- Half of the upright wall of a closed box over a hanging robot's belt drive and wiring. Two halves and a top plate make the box.
- Datum: middle of the box on the mounting flange's upper face, x along the box.
- Flange: M4 threads for this half at x = −83, 0 and 83, y = −71. The screws are driven from above with the box closed.
- Top plate: 166 x 125 mm, resting on the walls 168 mm up. Its spigot, 161.2 x 120.2 and 2 deep, drops inside them.
- The customer's ceiling plate surrounds the box with an opening of 168 x 127 mm, notched at each M4 screw. Leave 12 mm of plate beside the M8 bolts at x = ±35, y = −80.
- Carries the cover and tugs on the cables, none of the robot's weight.
- Indoors, painted white; 1,000 a year.

One shape can serve as both halves, the second turned by 180°. Each has a long side, an end and a 10 mm return round the other corner. The two upright welds then lie on flat metal, clear of the bends.

It is laser-cut from 2 mm 5052, which bends well at an inside radius of 2 mm and welds. The top's spigot has 0.4 mm of play all round.

Feet turned inward would hide their screws under the closed top, so three feet turn outward. Each is 16 mm wide at its bend, with a 2 mm slit on both sides so that the bend does not tear the wall. The outer feet must bend clear of the corner, 14 mm short of their screws, so their flats step sideways to x = ±88. They reach y = −76 and stay well over 12 mm from the M8 bolts.

The part in CadQuery (millimetres):

```python
"""Base wall. Half of the box: a long side with its feet, an end, and a short leg of the other end."""

import math
import cadquery as cq

BOX_L = 166
BOX_W = 125
BOX_H = 172
BOX_T, BOX_R = 2, 4  # sheet, and the radius of all edges
BOX_RETURN = 6  # a wall's short leg, up to the weld
FOOT_X, FOOT_Y, FOOT_EDGE = 83, 71, 5  # the feet's screws, and the metal round them
FOOT_W, FOOT_RELIEF = 16, 2  # a foot at its bend, and the slits beside it
ON_FACE = (True, True, False)
CLEAR = {3: 3.4, 4: 4.5, 5: 5.5, 6: 6.6, 8: 9}


def slab(x_range, width, radius, y=0):
    """A rounded plate of the sheet from one x to another."""
    return (
        cq.Workplane("XY", origin=(sum(x_range) / 2, y, 0))
        .box(x_range[1] - x_range[0], width, BOX_T, centered=ON_FACE)
        .edges("|Z")
        .fillet(radius)
    )


WALL_H = BOX_H - BOX_R
WALL_SEAM = BOX_W / 2 - BOX_R - BOX_RETURN
FOOT_END = BOX_L / 2 - BOX_R - FOOT_RELIEF  # where the outer feet's bends end
FOOT_ROOTS = [k * (FOOT_END - FOOT_W / 2) for k in (-1, 0, 1)]
FOOT_SLITS = [x + side * (FOOT_W + FOOT_RELIEF) / 2 for x in FOOT_ROOTS for side in (-1, 1)]
FOOT_START = BOX_T - BOX_R - BOX_W / 2
WALL_FOOT_HOLES = [(k * FOOT_X, -FOOT_Y) for k in (-1, 0, 1)]

inside_r, face = BOX_R - BOX_T, -BOX_W / 2

inside = (
    cq.Workplane("XY")
    .box(BOX_L - 2 * BOX_T, BOX_W - 2 * BOX_T, WALL_H, centered=ON_FACE)
    .edges("|Z")
    .fillet(inside_r)
)
other_half = (
    cq.Workplane("XY")
    .polyline([(-BOX_L, -WALL_SEAM), (0, -WALL_SEAM), (0, WALL_SEAM), (BOX_L, WALL_SEAM), (BOX_L, BOX_W), (-BOX_L, BOX_W)])
    .close()
    .extrude(WALL_H)
)
wall = (
    cq.Workplane("XY")
    .box(BOX_L, BOX_W, WALL_H, centered=ON_FACE)
    .edges("|Z")
    .fillet(BOX_R)
    .cut(inside)
    .cut(other_half)
)

# room for the feet's bends, and their reliefs
room = (
    cq.Workplane("XY")
    .pushPoints([(x, face) for x in FOOT_ROOTS])
    .rect(FOOT_W + FOOT_RELIEF, 4 * BOX_T)
    .extrude(BOX_R)
)
slits = (
    cq.Workplane("XY")
    .pushPoints([(x, face) for x in FOOT_SLITS])
    .rect(FOOT_RELIEF, 4 * BOX_T)
    .extrude(BOX_R + FOOT_RELIEF)
)
wall = wall.cut(room).cut(slits)

# the three feet: each a bend with its flat, and a rounded end round the screw
mid = math.sqrt(0.5)
for root, (x, y) in zip(FOOT_ROOTS, WALL_FOOT_HOLES):
    bend = (
        cq.Workplane("YZ", origin=(root, 0, 0))
        .moveTo(y, 0)
        .lineTo(FOOT_START, 0)
        .threePointArc((FOOT_START + BOX_R * mid, BOX_R - BOX_R * mid), (FOOT_START + BOX_R, BOX_R))
        .lineTo(FOOT_START + inside_r, BOX_R)
        .threePointArc((FOOT_START + inside_r * mid, BOX_R - inside_r * mid), (FOOT_START, BOX_T))
        .lineTo(y, BOX_T)
        .close()
        .extrude(FOOT_W / 2, both=True)
    )
    x_range = (min(root - FOOT_W / 2, x - FOOT_EDGE), max(root + FOOT_W / 2, x + FOOT_EDGE))
    wall = wall.union(bend.union(slab(x_range, 2 * FOOT_EDGE, 4, y)))

screws = cq.Workplane("XY").pushPoints(WALL_FOOT_HOLES).circle(CLEAR[4] / 2).extrude(BOX_T)
wall = wall.cut(screws)

result = wall
```
